- Closes the gap between the two leaves of a robot's lower bay. It keeps ultraviolet light in and must be soft on a finger. One on each leaf, 6,000 a year.
- Datum: floor midway between the drive wheels; x right, y forward, z up.
- Each leaf offers an edge face 14.5 mm wide. Its rear border runs from y 259 at z 254 to y 234 at z 557, and the face ends at z 563.5.
- The face stands at x = 3 + (300 − y)/40 from the centre plane, mirrored on the other leaf.
- Above it the leaf's skin goes on to z 570, and the gap there must be closed too.
- A fixed wall hangs down behind the skin to z 564.5, with its front at y 241.
- The door can press a leaf home with about 10 N.

The gap is 7.4 to 8.6 mm along the strips' front edges, and only about 10 N is there to close it. Two strips of soft foam, each 5 mm thick, overlap by 2.6 mm at the bottom and 1.4 mm at the top. The contact is about 12 × 300 mm. If the foam pushes back with 2 kPa, that makes 7 N; to be tested on the door.

A moulded rubber lip would be stiffer and need a tool and a groove. Self-adhesive sheet needs no groove, and its only tool is a steel-rule die, which is far cheaper than a mould. The die also gives the strip the curve of the leaf's edge, so it isn't bent into place. The sheet is sticky on one side only and the leaves are mirrored, so the strips come in two hands: 3,000 a year are cut with the adhesive up and 3,000 with the sheet turned over, on the same die. The two hands are kept apart and marked.

The strip is 12 mm wide on the 14.5 mm face. Its head rises to z 569.5 behind the skin and is stepped to y 242.5, which leaves 1.5 mm to the hanging wall.

The model, in FreeCAD:

```python
"""Lower door seal, lying flat: x here is the robot's y, y is its z, and the thickness runs along z, toward the robot's right.

The adhesive is on the top face for the right leaf, and on the bottom face for the left one."""

import math
import FreeCAD as App
import Part
from FreeCAD import Vector

X = Vector(1, 0, 0)
HANDS = (1, -1)  # right, left
LOWER_ROWS = [(274, 45, -256, 45, 214.5, 3.1, 3.8, 20), (277, 105, -259, 105, 220.5, 3.1, 3.8, 20), (280, 175, -261, 175, 226, 3.1, 3.7, 20),
              (277, 255, -263, 255, 228.5, 3.1, 3.7, 20), (269, 360, -263, 360, 229.3, 3.1, 3.7, 20), (259.5, 480, -260, 480, 229.4, 3.1, 3.7, 20),
              (248.5, 600, -255, 600, 229.4, 3.1, 3.7, 20)]
SEAL_W, SEAL_T = 12, 5  # the strip of soft open-cell polyurethane on the meeting edge
LEAF_T = 18
PANEL_EDGE = [Vector(3, 300, 0), Vector(9, 60, 0)]  # the inner panel's rim on the meeting edge, seen from above
PANEL_Z = (250, 563.5)
SEAL_TOPS = [(234, 563), (242.5, 563), (242.5, 569.5), (247.5, 569.5)]  # y, z of the seal's head, behind the gap between the leaves


def reach(body, start):
    """How far it is along y from a point inside a body to its surface."""
    line = Part.makeLine(start, start + Vector(0, 1000, 0))
    return max(v.Y for v in body.common(line).Vertexes) - start.y


def between(rows, v):
    """The row at v, on a smooth curve through all rows."""
    k = min(max(int(v), 0), len(rows) - 2)
    t, b, c = v - k, rows[k], rows[k + 1]
    a = rows[k - 1] if k else [2 * p - q for p, q in zip(b, c)]
    d = rows[k + 2] if k + 2 < len(rows) else [2 * q - p for p, q in zip(b, c)]
    return [q + t / 2 * (r - p + t * (2 * p - 5 * q + 4 * r - s + t * (3 * (q - r) + s - p))) for p, q, r, s in zip(a, b, c, d)]


def oval(row, angle):
    """A point of a section's right half, at an angle from straight ahead."""
    front, front_z, rear, rear_z, half, full_front, full_rear, widest = row
    s, c = math.sin(angle), math.cos(angle)
    n, length = (full_front, front - widest) if c > 0 else (full_rear, widest - rear)
    r = (abs(s) ** n + abs(c) ** n) ** (-1 / n)
    y = widest + length * r * c
    return Vector(half * r * s, y, rear_z + (front_z - rear_z) * (y - rear) / (front - rear))


def lofted(rows, inset, steps=1, count=16):
    """The solid through the rows, its surface moved in by inset."""
    sections = []
    for v in (k / steps for k in range((len(rows) - 1) * steps + 1)):
        at = lambda angle, dv=0.0: oval(between(rows, v + dv), angle)
        angles = [math.pi * k / count for k in range(count + 1)]
        points = [at(a) + (at(a + 0.01) - at(a - 0.01)).cross(at(a, 0.05) - at(a, -0.05)).normalize() * inset for a in angles]
        if v in (0, len(rows) - 1):
            up = X.cross(points[0] - points[-1]).normalize()
            points = [p - up * (p - points[0]).dot(up) for p in points]
        edges = []
        for hand in HANDS:
            curve = Part.BSplineCurve()
            curve.interpolate(Points=[Vector(hand * p.x, p.y, p.z) for p in points],
                              Parameters=[float(k) for k in range(count + 1)],
                              InitialTangent=X * (hand * (points[1] - points[0]).Length),
                              FinalTangent=X * (-hand * (points[-1] - points[-2]).Length))
            edges.append(curve.toShape())
        sections.append(Part.Wire(edges))
    return Part.makeLoft(sections, True, False, False, 8)


def lower_body(inset):
    return lofted(LOWER_ROWS, inset, 2)


def seal_edge():
    """Points (y, z) up the meeting edge."""
    body = lower_body(LEAF_T)
    low, high = PANEL_Z[0] + 4, PANEL_Z[1] - 6
    return [(reach(body, Vector(PANEL_EDGE[0].x, 0, z)) + 1, z) for z in (low + (high - low) * k / 10 for k in range(11))]


edge = seal_edge()
outline = [*edge, *SEAL_TOPS, *((y + SEAL_W, z) for y, z in edge[::-1])]
face = Part.Face(Part.makePolygon([Vector(y, z, 0) for y, z in [*outline, outline[0]]]))

result = face.extrude(Vector(0, 0, SEAL_T))
Part.show(result)
```
